Please design the left tail quarter of a drone's shell: weather cover, arm support and home of the radios. Zero is the craft's centre on the arms' level, x forward, y left, z up.

- It meets the front quarter at x −15, where two 3 mm pegs stand at y 92, z −35 and y 90, z 15. The quarter is 97 mm wide there, from its bond with the right-hand quarter at y 0, and closes to a tip near x −346.
- The belly is flat at z −75. A keel lies inside on its floor, underside at z −72, with a 72 × 14 × 3 mm plate below it, let into the floor at x −105, y 46.
- A 35 mm spar leaves at 135°, level with the hull 9° nose up, and ends 305 mm out. Rotor thrust makes it push up with 160 N. Two 3 mm blind rivets also hold it, 50 mm in from that end and 110° to either side of its underside.
- Hatch screws, M3: x −88, y 55, z 62 and x −238, y 44, z 18.
- Radio deck, M3: x −232 and −288, y 22, z −30.
- Pod screws, M3, pass up to the keel: x −168 and −20, y 26.
- Aerial jack, 6.35 mm: x −264, y 48, z −57, pointing down, 17° aft and 10° outward.

It parks in rain, tail low. 50 a year.

PA12 printed in powder lets one piece hold the tapering skin, the arm's shoulder and seats at odd angles, with no tooling for fifty a year. The skin is 1.3 mm thick and painted.

One peg of the front quarter enters a 3.4 mm hole and the other a slot, so small errors between the two don't fight. For the same reason the opening for the keel's plate is 1.2 mm longer than a plain fit: the plate sets the quarter straight, and the joint's face sets it fore and aft.

The spar is bonded in a seat 35 mm long at the shoulder's tip. The bore behind is wider, for a spar that lies slightly out of line.

Two 8 mm pillars rise from the skin to carry the radio deck on brass inserts. The aerial gets a flat, sunken face square to its own axis, so its nut seats fully. Since the craft stands tail low, a 3 mm drain goes through the floor at x −264, close to the low end of the flat floor, which runs on to x −267. With the drain at x −248, nearly 3 mm of water would stay behind the hole.

The part in CadQuery (millimetres):

```python
"""Hull rear left."""

import math
import cadquery as cq

FAR = 400
TRIM = 9  # the hull stands nose up, so that it lies level in cruise
REAR_RIGHT = -135
WALL = 1.3
FLOOR = 3
FLANGE = 2.5
COAMING, COAMING_T = 5, 1.6  # stands round the top opening, and leads what passes the seal aft
DRAIN = (-264, 8)  # close to the low end of the flat floor, as the craft stands
DRAIN_D = 3
BELLY = -75
HULL_END = 205
HULL_JOINT = -15  # bonded joint that lets a side fit the printer
HULL = [(-346, 4, -17, -9, 2.2, 2.2, -13), (-344, 12, -25, -3, 2.2, 2.2, -14), (-337, 24, -37, 7, 2.2, 2.2, -15), (-321, 37, -50, 20, 2.2, 2.3, -16),
        (-297, 49, -62, 32, 2.3, 2.4, -17), (-262, 61, -75, 45, 2.3, 2.5, -18), (-217, 72, -85, 59, 2.4, 2.7, -18), (-143, 85, -94, 78, 2.4, 3, -17),
        (-70, 93, -99, 93, 2.4, 3, -16), (0, 98, -103, 104, 2.4, 3, -15), (70, 100, -107, 112, 2.4, 3, -15), (150, 101, -113, 117, 2.4, 2.8, -15),
        (208, 100, -116, 116, 2.4, 2.6, -15), (252, 96, -109, 111, 2.4, 2.6, -18), (283, 91, -103, 102, 2.3, 2.6, -24), (311, 85, -97, 89, 2.2, 2.5, -32),
        (338, 76, -90, 68, 2.1, 2.5, -40), (362, 66, -82, 39, 1.9, 2.4, -45), (380, 56, -75, 13, 1.8, 2.4, -47), (394, 47, -69, -8, 1.8, 2.3, -47),
        (410, 34, -63, -26, 2, 2.2, -47), (420, 21, -58, -35, 2.2, 2.2, -47), (425, 10, -55, -39, 2.2, 2.2, -47)]
SHOULDER = [(80, 54, 38), (120, 44, 33), (160, 34, 28), (200, 26, 23.5), (250, 21, 20.5), (305, 19.5, 19.5)]
SHOULDER_END = SHOULDER[-1][0]
SHOULDER_SEAT = 35  # length of the spar's seat in its tip
SHOULDER_BLEND = 22
TOP_SEAM = [(-360, -18, 0), (-300, -9, 60), (-248, 17, 200), (-170, 50, 200), (-107, 62, 500), (-6, 68, 800), (135, 70, 24), (138, 140, 0), (-360, 140, 0)]
TOP_OPENING = [(126, 66), (20, 68), (-78, 58), (-100, 50), (-226, 48), (-262, 44), (-322, 20)]
TOP_SCREWS = [(-88, 55, 62), (-238, 44, 18)]
BOSS_D = 9.5
INSERT_BOSS_D = 12
INSERT_BOSS_H = 7.5
INSERT_GRIP = 4
PEGS = [(-92, -35), (-90, 15)]
PEG_HOLE, PEG_DEPTH = 3.4, 3.5
SLOT_PLAY = 1.2  # of two pegs or spigots the second goes into a slot
TUBE_D = 35
BOND = 0.4  # on the diameter, for epoxy
SPAR_FLARE = 36.2
KEEL_T = 1.5
KEEL_HALF = 58.5
KEEL_Z = BELLY + FLOOR
KEEL_TOP = KEEL_Z + KEEL_T
FLOOR_POCKETS = [(-212, -176, 3, 34), (-160, -70, 3, 32), (-62, -28, 3, 50), (-62, -20, 56, 76)]
LEG_BOLTS = (-105, 46)
LEG_DOUBLER = (72, 14)
DOUBLER_PLAY = 0.3
SOCKET_SHANK = 57
SHOULDER_RIVETS = [(-50, -110), (-50, 110)]
RIVET_HOLE, RIVET_SEAT = 3.1, 20
PDB = (104, 84, 1.6)
PDB_X = -174
TAIL_FLANGE_END = PDB_X - PDB[0] / 2 - 3  # the flange along the tail's keel stops short of the board
POD_SCREWS = [(-168, 26), (-20, 26)]
DECK_Z = -30
DECK_HOLES = [(-232, 22), (-288, 22)]
AERIAL_AT = (-264, 48, -57)
AERIAL_LEAN = (17, 10)
AERIAL_SINK, AERIAL_BOSS = 2, (15, 7)

X, Y, Z = (1, 0, 0), (0, 1, 0), (0, 0, 1)


def pos(x, y, z):
    return cq.Location((x, y, z))


def turn(axis, degrees):
    return cq.Location((0, 0, 0), axis, degrees)


ARM = turn(Y, TRIM) * turn(Z, REAR_RIGHT)  # in the frame of the hull
JOINT = ARM * pos(SHOULDER_END, 0, 0) * turn(Y, 90)


def rivets(stations, radius):
    """Rivets in a tube's wall, heads outward, in the frame of an arm joint."""
    return [pos(0, 0, along) * turn(Z, angle) * pos(radius, 0, 0) * turn(Y, 90) for along, angle in stations]


def aerial_seat():
    x, y, z = AERIAL_AT
    return pos(x, -y, z) * turn(X, -AERIAL_LEAN[1]) * turn(Y, AERIAL_LEAN[0]) * turn(X, 180) * pos(0, 0, -AERIAL_SINK)


def section(row, count=16):
    """A smooth closed outline across x, through points at even steps; it starts on the left flank."""
    x, half, keel, crown, full_top, full_low, mid = row
    fine = []
    for k in range(801):
        high, full = (keel - mid, full_low) if k < 400 else (crown - mid, full_top)
        angle = math.radians(180 * k / 800)
        fine.append(cq.Vector(x, -half * round(abs(math.sin(angle)), 12) ** (2 / full), mid + high * abs(math.cos(angle)) ** (2 / full)))
    run = [0]
    for a, b in zip(fine, fine[1:]):
        run.append(run[-1] + (b - a).Length)
    right, i = [fine[0]], 0
    for k in range(1, count):
        s = run[-1] * k / count
        while run[i + 1] <= s:
            i += 1
        right.append(fine[i] + (fine[i + 1] - fine[i]) * ((s - run[i]) / (run[i + 1] - run[i])))
    right.append(fine[-1])
    left = [cq.Vector(x, -p.y, p.z) for p in right[-2:0:-1]]
    points = left[count // 2:] + right + left[:count // 2]
    return cq.Wire.assembleEdges([cq.Edge.makeSpline(points, periodic=True, parameters=list(range(2 * count + 1)))])


def even(rows, count):
    """Rows at gentle steps, closer toward the ends, on curves through the given ones that never overshoot them."""
    steps = [math.hypot(b[0] - a[0], max(abs(v - u) for u, v in zip(a[1:4], b[1:4]))) for a, b in zip(rows, rows[1:])]
    rates = [[(v - u) / h for u, v in zip(a, b)] for a, b, h in zip(rows, rows[1:], steps)]
    slopes = [rates[0], *([2 * p * q / (p + q) if p * q > 0 else 0 for p, q in zip(a, b)] for a, b in zip(rates, rates[1:])), rates[-1]]
    out = []
    for i in range(count):
        share, k = i / (count - 1), 0
        s = sum(steps) * (share - 0.08 * math.sin(2 * math.pi * share))
        while k < len(steps) - 1 and s > steps[k]:
            s, k = s - steps[k], k + 1
        t, h = s / steps[k], steps[k]
        out.append([(1 + 2 * t) * (1 - t) ** 2 * a + t * (1 - t) ** 2 * h * p + t * t * (3 - 2 * t) * b + t * t * (t - 1) * h * q
                    for a, b, p, q in zip(rows[k], rows[k + 1], slopes[k], slopes[k + 1])])
    return out


def inset(rows, wall):
    """The rows of the room inside a wall; tips too slim for a room stay solid."""
    out = []
    for before, row, after in zip([rows[0], *rows], rows, [*rows[1:], rows[-1]]):
        half, keel, crown = (wall * math.hypot(1, (after[i] - before[i]) / (after[0] - before[0])) for i in (1, 2, 3))
        inner = [row[0], row[1] - half, row[2] + keel, row[3] - crown, *row[4:]]
        if inner[1] > 12 and min(inner[3] - inner[6], inner[6] - inner[2]) > 5:
            out.append(inner)
    return out


def post(x, y, z0, z1, d):
    return cq.Solid.makeCylinder(d / 2, abs(z1 - z0), cq.Vector(x, y, min(z0, z1)), cq.Vector(0, 0, 1))


def rod(place, d, start, end):
    """A cylinder on the z axis of a place."""
    return post(0, 0, start, end, d).moved(place)


def block(x0, x1, y0, y1, z0, z1):
    return cq.Solid.makeBox(x1 - x0, y1 - y0, z1 - z0, cq.Vector(x0, y0, z0))


def body(rows, wall=0, count=36):
    """The right half of a smooth body along x, or of the room inside its wall."""
    rows = even(rows, count)
    whole = cq.Solid.makeLoft([section(row) for row in (inset(rows, wall) if wall else rows)])
    return whole.intersect(block(-FAR, FAR, -FAR, 0, -FAR, FAR))


def hollowed(outside, room):
    """Half a shell: the skins of a half body and of the room in it, joined by their rim in the centre plane."""
    rim = outside.faces(">Y").val().cut(*room.faces(">Y").vals())
    skins = outside.faces("not >Y").vals() + room.faces("not >Y").vals()
    return cq.Solid.makeSolid(cq.Shell.makeShell(skins + rim.Faces()))


def row_at(rows, x):
    rows = even(rows, 200)
    a, b = next((a, b) for a, b in zip(rows, rows[1:]) if b[0] > x)
    return [u + (v - u) * (x - a[0]) / (b[0] - a[0]) for u, v in zip(a, b)]


def hull_core(x, less, reach=10):
    """The hull's section at x, drawn in by so much, and extruded both ways."""
    row = row_at(HULL, x)
    outline = section([x - reach, row[1] - less, row[2] + less, row[3] - less, *row[4:]])
    return cq.Solid.extrudeLinear(outline, [], cq.Vector(2 * reach, 0, 0))


def shoulder(wall):
    whole = cq.Solid.makeLoft([cq.Workplane("YZ", origin=(r, 0, 0)).ellipse(wide - wall + 0.01, high - wall).val() for r, wide, high in SHOULDER])
    if wall:
        whole = whole.cut(block(SHOULDER_END - SHOULDER_SEAT, FAR, -FAR, FAR, -FAR, FAR))
    return whole.moved(ARM)


def is_root(edge):
    box = edge.BoundingBox()
    return edge.Length() > 200 and box.ymax < -30 and box.ymin > -125


def flank(wall):
    """The right half of the hull with its blended rear shoulder, or of the room inside."""
    return cq.Workplane(obj=body(HULL, wall)).union(shoulder(wall)).edges().filter(is_root).fillet(SHOULDER_BLEND + wall)


def rounded(points, grow=0, kind="arc"):
    """A flat outline through (x, y, corner radius)."""
    face = cq.Face.makeFromWires(cq.Wire.makePolygon([cq.Vector(x, y, 0) for x, y, _ in points], close=True))
    for x, y, radius in points:
        if radius:
            corner = min(face.Vertices(), key=lambda v: (v.Center() - cq.Vector(x, y, 0)).Length)
            face = face.fillet2D(radius, [corner])
    outline = face.outerWire()
    return outline.offset2D(grow, kind)[0] if grow else outline


def zone(seam, grow=0):
    """All that lies within a seam, across the hull but short of the arms."""
    return cq.Workplane("XZ").placeSketch(cq.Sketch().face(rounded(seam, grow, "intersection"))).extrude(110, both=True)


def insert_hole(x, y, z, d=3, deep=INSERT_GRIP, room=6):
    """For a heat-set insert whose face lies at a place, with room for the screw's tip."""
    return post(x, y, z - deep, z + 0.01, d + 1).fuse(post(x, y, z - room, z, d + 0.3))


def top_opening(grow=0):
    half = [(x, y, 8) for x, y in TOP_OPENING]
    outline = rounded(half + [(x, -y, r) for x, y, r in reversed(half)], grow)
    return (
        cq.Sketch()
        .face(outline)
        .push([(x, -y) for x, y, _ in TOP_SCREWS])
        .circle(INSERT_BOSS_D / 2 + 1 - grow, mode="s")
        .reset()
    )


def hull_side():
    """The right side, from the tail to the head's seam."""
    rivet_seats = [JOINT * place for place in rivets(SHOULDER_RIVETS, RIVET_SEAT)]
    jack = aerial_seat()

    # the flange of the bonded joint
    frame = (
        cq.Workplane(obj=block(HULL_JOINT - FLANGE, HULL_JOINT + FLANGE, -FAR, 1, -FAR, FAR))
        .cut(hull_core(HULL_JOINT, 11))
        .cut(block(-FAR, FAR, -KEEL_HALF - 2, 2, -FAR, FAR))
    )

    room = (
        flank(WALL)
        .intersect(block(-FAR, HULL_END - FLANGE, -FAR, 1, KEEL_Z, FAR))
        .cut(zone(TOP_SEAM, FLANGE))
        .cut(frame)
    )
    bosses = [
        *(post(x, -y, z - INSERT_BOSS_H, z + 10, INSERT_BOSS_D) for x, y, z in TOP_SCREWS),
        *(post(x, -y, -FAR, DECK_Z, 8) for x, y in DECK_HOLES),
        rod(jack, AERIAL_BOSS[0] + 2, -FLANGE, 20),
        *(rod(place, BOSS_D, -4, 4) for place in rivet_seats),
        block(-FAR, TAIL_FLANGE_END, -FLANGE, 1, -FAR, -56),  # and a flange along the tail's keel
    ]
    room = cq.Workplane(obj=room.val().cut(*bosses).clean())

    coaming = (
        cq.Workplane("XY")
        .placeSketch(top_opening(COAMING_T))
        .extrude(FAR / 4, both=True)
        .intersect(zone(TOP_SEAM, 1))
        .cut(zone(TOP_SEAM, -COAMING))
        .cut(block(-FAR, FAR, 0, FAR, -FAR, FAR))
    )

    skin = flank(0).intersect(block(-FAR, HULL_END, -FAR, 1, BELLY, FAR)).cut(zone(TOP_SEAM))

    side = hollowed(skin, room).fuse(coaming.val(), rod(jack, AERIAL_BOSS[0], -AERIAL_BOSS[1], 0)).clean()
    opening = cq.Workplane("XY", origin=(0, 0, DECK_Z + 6)).placeSketch(top_opening()).extrude(FAR)
    side = side.cut(opening.val())

    seats = [
        *(post(x, -y, z, z + 12, BOSS_D + 0.6) for x, y, z in TOP_SCREWS),
        rod(jack, 12, 0, 20),
        rod(jack, 10.5, -20, -FLANGE),
        rod(JOINT, TUBE_D + BOND, -SOCKET_SHANK, 1),
        rod(JOINT, SPAR_FLARE, -SOCKET_SHANK, -SHOULDER_SEAT - 1),
        *(rod(place, 6.8, 0, 4) for place in rivet_seats),
    ]
    side = side.cut(*seats)

    holes = [
        *(insert_hole(x, -y, z) for x, y, z in TOP_SCREWS),
        *(insert_hole(x, -y, DECK_Z) for x, y in DECK_HOLES),
        *(post(x, -y, BELLY - 1, KEEL_TOP, 3.6) for x, y in POD_SCREWS),
        post(DRAIN[0], -DRAIN[1], BELLY - 1, KEEL_TOP, DRAIN_D),
        rod(jack, 6.5, -FLANGE - 1, 1),
        *(rod(place, RIVET_HOLE + 0.1, -4, 1) for place in rivet_seats),
    ]
    side = side.cut(*holes)

    # the rear doubler sets the side straight on the keel
    doubler = (
        cq.Workplane("XY", origin=(LEG_BOLTS[0], -LEG_BOLTS[1], KEEL_Z))
        .slot2D(LEG_DOUBLER[0] + DOUBLER_PLAY + SLOT_PLAY, LEG_DOUBLER[1] + DOUBLER_PLAY)
        .extrude(-FLOOR)
    )
    pockets = [
        cq.Workplane(obj=block(x0, x1, -y1, -y0, KEEL_Z + WALL - FLOOR, KEEL_Z)).edges("|Z").fillet(4).val()
        for x0, x1, y0, y1 in FLOOR_POCKETS
    ]
    return cq.Workplane(obj=side.cut(doubler.val(), *pockets).clean())


def hull_rear():
    joint = cq.Workplane("YZ", origin=(HULL_JOINT, 0, 0))
    return (
        hull_side()
        .cut(block(HULL_JOINT, FAR, -FAR, FAR, -FAR, FAR))
        .cut(joint.pushPoints(PEGS[:1]).circle(PEG_HOLE / 2).extrude(-PEG_DEPTH))
        .cut(cq.Workplane("YZ", origin=(HULL_JOINT, *PEGS[1])).slot2D(PEG_HOLE + SLOT_PLAY, PEG_HOLE, 90).extrude(-PEG_DEPTH))
    )


result = hull_rear().mirror("XZ")
```
